A drone's tubular leg plugs into a socket and locks there. This piece forms the leg's upper end: two on each aircraft, 400 a year.

Measure upward from the socket's mouth. The leg is a carbon tube, 12 mm outside and 10 mm inside, ending 18 mm up. The socket's bore is 12.1 mm, closed at 33 mm. A fixed 3 mm pin crosses it at 30 mm and must stop the leg from turning.

A sprung 3 mm lock pin comes in from the side, square to the fixed pin, at about 28 mm. Its tip rests 3.8 mm from the axis, and it swings out and up about a pivot 10.5 mm to the side and 14 mm up. The leg must push it aside when inserted, and go in either way round. A 2.5 mm dowel, 13 mm up, ties the tube to this piece.

Landing bends the leg with 7 N m at the mouth.

Bending is greatest at the socket's mouth, so the piece must run through it inside the tube. Its plug is 9.75 mm in diameter and goes from 14 mm below the mouth to the tube's end, with room for adhesive. A 6 mm bore lightens the lower part. Even if the plug took the 7 N m alone, it would bear 7,000 / 78 mm³ = 90 MPa, well within 7075-T6.

Above the tube it widens to 12 mm and fills the socket to its end at 33 mm. The top is a cone that narrows to 7 mm. That is inside the lock pin's resting tip, at 7.6 mm across, so pushing the leg in lifts the pin.

A slot 3.1 mm wide straddles the fixed pin. Two 4 mm lock holes, on opposite sides, let the leg in either way round. They lean 12°, less than the pin's arc, so that a pull still hooks it. The body is turned; the slot is milled and the cross holes are drilled in a jig.

The part in build123d (millimetres):

```python
"""Leg spigot. Bonded into the leg, which it backs through the socket's mouth. Its cone lifts the lock pin, and its slot straddles the key pin.."""

import math
from build123d import *

PRESS = 0.02  # a hole for an m6 dowel is reamed so much under size
TUBE_KEY_D = 2.5
TUBE_KEY_L = 6
TUBE_WALL = 1
GLUE_GAP = 0.25
LEG_D = 12
LEG_BORE = 33
LEG_IN = 18
KEY_Z = 30
KEY_D = 3
SPIGOT_END, SPIGOT_BORE, SPIGOT_HOLLOW, SPIGOT_KEY, SPIGOT_CONE = -14, 6, 22, 13, 2.5
LOCK_Z = 28
LOCK_HOLE = 4
LOCK_RISE = 0.35
LOCK_TILT = 12
LOCK_DEPTH = 3.9
UP = (Align.CENTER, Align.CENTER, Align.MIN)
CUT = Mode.SUBTRACT
X = Vector(1, 0, 0)
Z = Vector(0, 0, 1)


def facing(at, way):
    return Location(Plane(at, z_dir=way))


def turned(point, angle):
    c, s = math.cos(math.radians(angle)), math.sin(math.radians(angle))
    return (point[0] * c - point[1] * s, point[0] * s + point[1] * c, *point[2:])


def outline(corners, plane=Plane.XY):
    """A sketch through corners (x, y) or (x, y, radius)."""
    with BuildSketch(plane) as sketch:
        Polygon(*[c[:2] for c in corners], align=None)
        for x, y, *radius in corners:
            if radius:
                fillet(sketch.vertices().sort_by_distance((x, y, 0))[0], radius[0])
    return sketch.sketch


def block(xs, ys, zs, mode=Mode.ADD):
    """A box between two limits on each axis."""
    with Locations(tuple(sum(v) / 2 for v in (xs, ys, zs))):
        Box(*(abs(v[1] - v[0]) for v in (xs, ys, zs)), mode=mode)


def boss(points, way, d, length, mode=Mode.ADD):
    with Locations(*[facing(p, way) for p in points]):
        Cylinder(d / 2, length, align=UP, mode=mode)


def holes(points, way, d, depth):
    boss(points, way, d, depth, CUT)


LOCK_WAY = Vector(math.cos(math.radians(LOCK_TILT)), 0, math.sin(math.radians(LOCK_TILT)))  # leans less than the pin's arc, so that it still hooks
LOCK_HOLES = [(turned(tuple(Vector(LEG_D / 2, 0, LOCK_Z + LOCK_RISE) + LOCK_WAY), a), turned(tuple(-LOCK_WAY), a)) for a in (0, 180)]  # the leg goes in either way round


def spigot_profile():
    r, plug = LEG_D / 2, LEG_D / 2 - TUBE_WALL - GLUE_GAP / 2
    return [(0, SPIGOT_END), (plug - 0.5, SPIGOT_END), (plug, SPIGOT_END + 0.5), (plug, LEG_IN), (r, LEG_IN), (r, LEG_BORE - SPIGOT_CONE), (r - SPIGOT_CONE, LEG_BORE), (0, LEG_BORE)]


with BuildPart() as spigot:
    revolve(outline(spigot_profile(), Plane.XZ), Axis.Z)
    block((-KEY_D / 2 - 0.05, KEY_D / 2 + 0.05), (-LEG_D, LEG_D), (KEY_Z - 2, LEG_BORE), CUT)
    for point, inward in LOCK_HOLES:
        holes([point], inward, LOCK_HOLE, LOCK_DEPTH)
    holes([(LEG_D / 2 - 0.2, 0, SPIGOT_KEY)], -X, TUBE_KEY_D - PRESS, TUBE_KEY_L)
    holes([(0, 0, SPIGOT_END)], Z, SPIGOT_BORE, SPIGOT_HOLLOW)

result = spigot.part
```
